Design the right half of a plush puppy's head skin, behind the muzzle. Positions are mm from the neck's pivot on the mid-plane.

- Inside: a hard skull, 13 forward and 43 up, of 34 mm radius in side view and 38 mm half width. It must feel soft through the skin, so leave room for padding.
- Left half: joins on the mid-plane.
- Neck cover: lies on a plane that rises backward at 26 degrees, through a point 32 forward and 30 down.
- Muzzle: joins on a plane square to that one, 1.5 mm behind the same point.
- Eye: 18 mm wide, 5 mm stem, at 43 forward, 32 right and 29 up, locked inside by an 11.5 mm toothed washer. It must bear a 67 N pull.
- Ear: sewn on about 34 mm right and 70 up.
- The eyes should look set in, not stuck on. 100,000 a year.

A head that curves both ways needs either many darts or a cloth shaped in one go. The 2 mm plush is stretched over a pad of the half head, so the face has no seam except those to its neighbours.

The outside is 50 mm from the mid-plane at its widest, and its crown is 86 mm above the pivot. Over the skull that leaves about 10 mm of padding at the sides and 7 mm on top, so hard edges aren't felt.

Round the eye the surface sinks by up to 6 mm in a soft hollow, and the eye sits in the face. The stem goes through a pierced 5 mm hole in unbroken cloth, away from any seam. The 11.5 mm washer therefore bears on cloth all round when a child pulls at the eye; the 67 N still has to be tested.

The edges end flat on the three seam planes.

CAD program (CadQuery, mm):

```python
"""Head panel right. The neck's pivot lies at (-6, 0, 114); the dog faces -x, its right side is +y and z is up."""

import math
import cadquery as cq


def turned(angle, length=1.0, start=(0, 0)):
    """The place that lies length away from start at that angle."""
    return start[0] + length * math.cos(math.radians(angle)), start[1] + length * math.sin(math.radians(angle))


PLUSH = 2
HEAD_OVALS = [(-19, 155, 45, 50, 45), (-50, 112, 27, 38, 30), (-25, 121, 25, 42, 26), (-1, 114, 31, 30, 28)]
HEAD_DENTS = [(-54, -24, 142, 18, 6), (-54, 24, 142, 18, 6), (-77, 0, 118, 13, 3.5)]  # threads pull the eyes and the nose in: x, y, z, radius, depth
HEAD_MIDDLE, HEAD_TILT, HEAD_FULLNESS, HEAD_BLEND = cq.Vector(-30, 0, 126), 26, 2.35, 2.75
NECK_SEAM = cq.Plane(
    origin=(-38, 0, 84),
    xDir=(turned(HEAD_TILT)[0], 0, turned(HEAD_TILT)[1]),
    normal=(-turned(HEAD_TILT)[1], 0, turned(HEAD_TILT)[0]),
)
MUZZLE_SEAM = 1.5
EYE_AT = (-49, 32, 143)
STEM_D = 5
STEM_LONG = 7


def evenly(count, start=0.0, end=1.0):
    return [start + (end - start) * k / (count - 1) for k in range(count)]


def round_about(count):
    return [turned(360 * k / count) for k in range(count)]


def middle(ring):
    return sum(ring, cq.Vector()) * (1 / len(ring))


def grown(rings, by):
    """The rings of a surface that lies by outside the given one."""
    normals = [[(ring[(j + 1) % len(ring)] - ring[j - 1]).cross(rings[min(i + 1, len(rings) - 1)][j] - rings[max(i - 1, 0)][j]).normalized()
                for j in range(len(ring))] for i, ring in enumerate(rings)]
    waist, centre = len(rings) // 2, middle(rings[len(rings) // 2])
    by *= math.copysign(1, sum((p - centre).dot(n) for p, n in zip(rings[waist], normals[waist])))
    return [[p + n * by for p, n in zip(ring, row)] for ring, row in zip(rings, normals)]


def lofted(rings):
    """A smooth solid through closed rings of points, with flat ends."""
    def flat(ring):
        centre = middle(ring)
        normal = sum(((p - centre).cross(q - centre) for p, q in zip(ring, ring[1:] + ring[:1])), cq.Vector()).normalized()
        return [p - normal * (p - centre).dot(normal) for p in ring]

    def wire(ring):
        return cq.Wire.assembleEdges([cq.Edge.makeSpline(ring, periodic=True, parameters=list(range(len(ring) + 1)))])

    return cq.Solid.makeLoft([wire(ring) for ring in (flat(rings[0]), *rings[1:-1], flat(rings[-1]))])


def on_head(toward):
    """Where the head's surface lies, seen from its middle along toward."""
    (x0, y0, z0), (dx, dy, dz) = HEAD_MIDDLE.toTuple(), toward.normalized().toTuple()
    near, far, n = 0, 110, HEAD_FULLNESS
    while far - near > 0.002:
        r = (near + far) / 2
        p = (x0 + r * dx, y0 + r * dy, z0 + r * dz)
        dent = sum(depth * math.exp(-(math.dist(p, at) / radius) ** 2) for *at, radius, depth in HEAD_DENTS)
        depths = [(1 - (abs((p[0] - x) / a) ** n + abs(p[1] / b) ** n + abs((p[2] - z) / c) ** n) ** (1 / n)) * min(a, b, c) - dent for x, z, a, b, c in HEAD_OVALS]
        near, far = (r, far) if sum(math.exp(depth / HEAD_BLEND) for depth in depths) > 1 else (near, r)
    return HEAD_MIDDLE + cq.Vector(dx, dy, dz) * near


def face_plane(at, sunk=0.0):
    """The plane that touches the head next to that place; its x lies level."""
    way = cq.Vector(*at) - HEAD_MIDDLE
    level = way.cross(cq.Vector(0, 0, 1)).normalized()
    spans = [on_head(way + step * 3) - on_head(way - step * 3) for step in (level, level.cross(way).normalized())]
    normal = spans[1].cross(spans[0]).normalized()
    return cq.Plane(origin=on_head(way) - normal * sunk, xDir=cq.Vector(0, 0, 1).cross(normal), normal=normal)


def head_form(inset):
    rings = [[on_head(NECK_SEAM.xDir * -along + (cq.Vector(0, c, 0) + NECK_SEAM.zDir * s) * out) for c, s in round_about(46)]
             for along, out in map(turned, evenly(44, 2, 178))]
    return cq.Workplane(obj=lofted(grown(rings, -inset)))


LEFT_EYE_PLANE = face_plane((EYE_AT[0], -EYE_AT[1], EYE_AT[2]), 0.5)
ROOM = 300  # reaches past the whole dog


def make_head_panel_left():
    above_neck_seam = (
        cq.Workplane(NECK_SEAM)
        .moveTo(MUZZLE_SEAM, -ROOM)
        .box(ROOM - MUZZLE_SEAM, ROOM, ROOM, centered=False)
    )
    stem_hole = (
        cq.Workplane(LEFT_EYE_PLANE)
        .workplane(offset=2)
        .circle(STEM_D / 2)
        .extrude(-(STEM_LONG + 2))
    )
    return head_form(0).intersect(above_neck_seam).cut(head_form(PLUSH)).cut(stem_hole)


result = make_head_panel_left().mirror("XZ")
```
